Process gas for growing diamond comes down to the roof of a vacuum chamber. This tube is the last length before the chamber, and stays on it when the line above is taken off.

- Datum: the lower end. It stands upright in a socket 6.4 mm in bore and 5 mm deep, with a joint that must hold vacuum.
- The upper end sits 14 mm deep in a compression union for 6.35 mm tube, whose stop is 171 mm above the datum.
- Gas: up to 1.1 L/min of hydrogen with methane, at pressures from vacuum to 1 bar.
- Clean bore; nothing that rusts or sheds.
- Side load while the union is handled: 10 N at the top.
- Quantity: 20 a year.

Socket and union lie on one line, so a straight piece does the job: 6.35 mm tube sawn to 171 mm, with no bend and no joint between.

The wall is the real choice. The union's ferrule bites into the tube and needs metal behind it, and the tube stands free as a post. At 0.9 mm the section modulus is 18.5 mm³. A side load of 10 N acting 166 mm above the socket's mouth gives 1.7 N m, or 90 MPa, well inside what 316L takes. The bore is then 4.55 mm, wide for 1.1 L/min.

316L is right for clean hydrogen and welds into the socket without filler trouble.

The part in OpenSCAD (millimetres):

```openscad
// Gas inlet tube.

$fn = 96;

CHAMBER_TOP = 1434;
GAS_TUBE = 6.35;
GAS_WALL = 0.9;
SOCKET = 5;
GAS_STUB_TOP = 1600;
RISER_FOOT = CHAMBER_TOP - SOCKET;
d = GAS_TUBE;
bore = GAS_TUBE - 2 * GAS_WALL;
height = GAS_STUB_TOP - RISER_FOOT;
eps = 0.01;

module ring() {
    difference() {
        cylinder(d = d, h = height);
        translate([0, 0, -eps])
            cylinder(d = bore, h = height + 2 * eps);
    }
}

ring();
```
